Pipe bundles on a transfer cart rest on crossbars, which keep them off the deck so that slings can be drawn out. Design one crossbar. The datum is the deck's surface at the cart's centreline.
- It lies between two posts, 120 mm wide, whose inner faces are 1,025 mm to each side.
- A flat bar, 25 mm wide, 50 mm high and 2,040 mm long, stands on the deck along the crossbar's middle. It is there to carry the weight.
- Load: 37 kN with the bundle level; up to 147 kN for a moment if the bundle lands here first.
- Rain must not stand under it.
- Height: 65 mm at most.
- It is joined to the deck for good.
- 160 a year.

A channel with its back up suits this: the back lies on the flat bar, which passes the weight straight to the deck, and the two flanges hold the back level and close the sides. With 6 mm sheet over the 50 mm bar the crossbar is 56 mm high. It is 120 mm wide, flush with the posts, and 2,050 mm long to meet both.

Spread over a 1.8 m bundle, 147 kN presses on the 25 mm bar with only 3.3 N/mm², so S235 will do.

Each flange has eight gaps in its lower edge, 125 mm long and 6 mm high, at a pitch of 230 mm. Water runs out through them, and the feet between them are where the bar is welded down. The laser cuts the gaps in the flat blank, which then needs just two folds, with an inside radius of 8 mm. The rounded upper edges are also kinder to pipe and slings than a sawn corner.

The part in OpenSCAD (millimetres):

```openscad
// Rack bar, drawn upside down: the top of its back lies on z = 0, and the deck's surface at z = 56.

$fn = 96;
eps = 0.01;

RACK_CLEAR = 2050;
POST_W = 120;
BAR_H = 56;
BAR_T = 6;
BAR_R = 8;
FOOT_GAPS = 8;
FOOT_GAP_L = 125;
FOOT_GAP_H = 6;
FOOT_PITCH = 230;

module rounded_rectangle(width, height, r) {
    offset(r = r)
        square([width - 2 * r, height - 2 * r], center = true);
}

// Section across x of a channel that stands on its back.
module folded_channel(width, height, t, r) {
    translate([0, height])
        difference() {
            rounded_rectangle(width, 2 * height, r + t);
            rounded_rectangle(width - 2 * t, 2 * (height - t), r);
            translate([-width / 2 - eps, 0])
                square([width + 2 * eps, height + eps]);
        }
}

module bar() {
    difference() {
        rotate([90, 0, 90])
            linear_extrude(height = RACK_CLEAR, center = true)
                folded_channel(POST_W, BAR_H, BAR_T, BAR_R);

        // leaves the row of feet
        for (i = [0 : FOOT_GAPS - 1])
            translate([
                (i - (FOOT_GAPS - 1) / 2) * FOOT_PITCH - FOOT_GAP_L / 2,
                -POST_W / 2 - eps,
                BAR_H - FOOT_GAP_H
            ])
                cube([FOOT_GAP_L, POST_W + 2 * eps, FOOT_GAP_H + eps]);
    }
}

bar();
```
